At the far end of a ball-screw axis, this plate closes the channel, carries the screw's tail bearing and stops the carriage; 180 are needed a year. From the middle of the channel's underside, the channel is 120 mm wide with an 11 mm floor and 8 mm walls 45 mm high, and its end has M4 threads at ±15 and ±44 mm (5.5 mm up) and at ±56 mm (8 and 35 mm up), with 5 mm dowels at ±34 mm, 5.5 mm up. The bearing (10 x 26 x 8 mm) sits 34 mm up and starts 0.5 mm beyond the channel, the screw ends 11 mm beyond it, and both may shift outward by up to 1 mm; two M4 buffer studs at ±40 mm, 38 mm up, bring 4.3 kN if the axis stalls, and a cover, 93 mm wide inside with sides that end 54.5 mm up, rests 66 mm up on M3 screws at ±20 mm. A 1.5 mm sheet cap lies flat on the plate's outer face and is held by the screws at ±56 mm.

The bearing must be held across the screw but left free along it. I mill the plate from 12 mm aluminium, from both sides, with the bearing's seat bored 26 mm across and 9.5 mm deep. That takes the 0.5 mm offset, the 8 mm bearing and 1 mm of float. A 22 mm eye goes right through for the screw's end, but the flat cap closes it. At full float the end reaches 11 + 1 = 12 mm, the plate's thickness, and touches the cap. The screw must therefore be cut 0.5 mm shorter, which still leaves 0.9 mm beyond its circlip groove.

One dowel fits a reamed hole and the other a slot that points at it. The bearing is then on the screw's line without the dowels' spacing having to be exact.

A stall pulls the plate off the channel at the buffers, 38 mm up. The floor screws are too low to resist that well, so clearance holes at ±56 mm let screws into the walls. The upper pair lies almost level with the buffers and takes about 4.3 / 2 = 2.15 kN each. The shoulders slope in above 41 mm to pass inside the cover's sides.

The model, in FreeCAD:

```python
"""End plate. x = 0 is its outer face and the channel ends at x = -12; y = 0 is the channel's middle and z = 0 its underside."""

import math
import FreeCAD as App
import Part
from FreeCAD import Vector

PITCH = {3: 0.5, 4: 0.7, 5: 0.8, 6: 1, 8: 1.25, 16: 2}
TAP_DRILL = {3: 2.5, 4: 3.3, 5: 4.2, 6: 5, 8: 6.8, 16: 14}
TAP_DEPTH = {3: 8, 4: 10, 5: 12, 6: 14, 8: 19}
CLEAR = {3: 3.4, 4: 4.5, 5: 5.5, 6: 6.6, 8: 9}
COUNTERBORE = {3: 6.1, 4: 7.6, 5: 9.5, 6: 11, 8: 14.5}
DOWEL, DOWEL_LENGTH = 5, 16  # ISO 2338
LEAD_IN = 0.5
DOWEL_SEAT, DOWEL_SLOT_W, DOWEL_SLOT_RUN = DOWEL_LENGTH / 2 + 0.5, DOWEL + 0.03, 2  # one dowel of each pair stands in a slot
MODULE_W = 120
MODULE_H = 68
MODULE_FLOOR = 11
MODULE_WALL_H = 45
PLATE_T = 12
AXIS_Z = 34
BASE_END_SCREWS = (-44, -15, 15, 44)
PLATE_DOWELS = (-34, 34)
TAIL_BEARING = (10, 26, 8)
TAIL_SINK, TAIL_FLOAT = 0.5, 1  # the tail bearing's depth in the end plate, and its room to float behind
THRUST_EYE = 22
COVER_W = 97
COVER_T = 2
COVER_SCREW_Y = 20
COVER_SEAT = MODULE_H - COVER_T
FAR_BUFFERS = ((-40, 38), (40, 38))
END_CAP_SCREWS = ((-56, 8), (56, 8), (-56, 35), (56, 35))  # into the walls; the upper pair takes the far buffers' push


def on(level, points):
    """Places on the plane x = level; points give y and z."""
    return [Vector(level, y, z) for y, z in points]


def grid(us, vs):
    return [(u, v) for u in us for v in vs]


def symmetric(half):
    """An outline from its right half."""
    return [*half, *[(-u, v) for u, v in reversed(half) if u]]


def drill(places, direction, diameter, depth, point=False):
    """Cutters that run from each place along direction."""
    cutters = [Part.makeCylinder(diameter / 2, depth, place, direction) for place in places]
    if point:
        height = diameter / 2 / math.tan(math.radians(70))
        cutters += [Part.makeCone(diameter / 2, 0, height, place + direction * depth, direction) for place in places]
    return cutters


def tap(places, direction, size):
    """A blind tapped hole, drilled three pitches deeper than its thread."""
    depth = TAP_DEPTH[size]
    return (drill(places, direction, TAP_DRILL[size], depth + 3 * PITCH[size], point=True)
            + drill(places, direction, size, depth))


def counterbore(places, direction, size, through):
    return (drill(places, direction, CLEAR[size], through)
            + drill(places, direction, COUNTERBORE[size], size + 0.5))


def dowel_slot(place, depth):
    """A slot along y, cut from place toward +x."""
    half, run = DOWEL_SLOT_W / 2, DOWEL_SLOT_RUN / 2
    a, b = place + Vector(0, -run, -half), place + Vector(0, run, -half)
    c, d = place + Vector(0, run, half), place + Vector(0, -run, half)
    wire = Part.Wire([
        Part.LineSegment(a, b).toShape(),
        Part.Arc(b, place + Vector(0, run + half, 0), c).toShape(),
        Part.LineSegment(c, d).toShape(),
        Part.Arc(d, place + Vector(0, -run - half, 0), a).toShape(),
    ])
    return Part.Face(wire).extrude(Vector(depth, 0, 0))


inside = COVER_W / 2 - COVER_T - 0.3
outline = on(0, symmetric([(MODULE_W / 2, 0), (MODULE_W / 2, MODULE_WALL_H - 4), (inside - 12, COVER_SEAT)]))
plate = Part.Face(Part.makePolygon([*outline, outline[0]])).extrude(Vector(-PLATE_T, 0, 0))

inward, outward, down = Vector(-1, 0, 0), Vector(1, 0, 0), Vector(0, 0, -1)
bearing = Vector(-PLATE_T, 0, AXIS_Z)
# a reamed hole that locates the piece, and a slot that points at it and only keeps the piece square
hole, slot = on(-PLATE_T, grid(PLATE_DOWELS, [MODULE_FLOOR / 2]))
cover_screws = [Vector(-PLATE_T / 2, y, COVER_SEAT) for y in (-COVER_SCREW_Y, COVER_SCREW_Y)]

cutters = [
    *drill([bearing], outward, TAIL_BEARING[1], TAIL_SINK + TAIL_BEARING[2] + TAIL_FLOAT),
    *drill(on(0, [(0, AXIS_Z)]), inward, THRUST_EYE, PLATE_T),
    *counterbore(on(0, grid(BASE_END_SCREWS, [MODULE_FLOOR / 2])), inward, 4, PLATE_T),
    *drill(on(0, FAR_BUFFERS), inward, 4, PLATE_T),
    *drill(on(0, END_CAP_SCREWS), inward, CLEAR[4], PLATE_T),
    *drill([hole], outward, DOWEL, PLATE_T),
    dowel_slot(slot, DOWEL_SEAT),
    *tap(cover_screws, down, 3),
]
plate = plate.cut(cutters).removeSplitter().Solids[0]

# lead-ins of the bearing seat, the dowel hole and the slot
mouths = [
    e for e in plate.Edges
    if all(abs(v.X + PLATE_T) < 1e-4 for v in e.Vertexes)
    and any((e.CenterOfMass - place).Length < 4 for place in (bearing, hole, slot))
]
result = plate.makeChamfer(LEAD_IN, mouths)
Part.show(result)
```
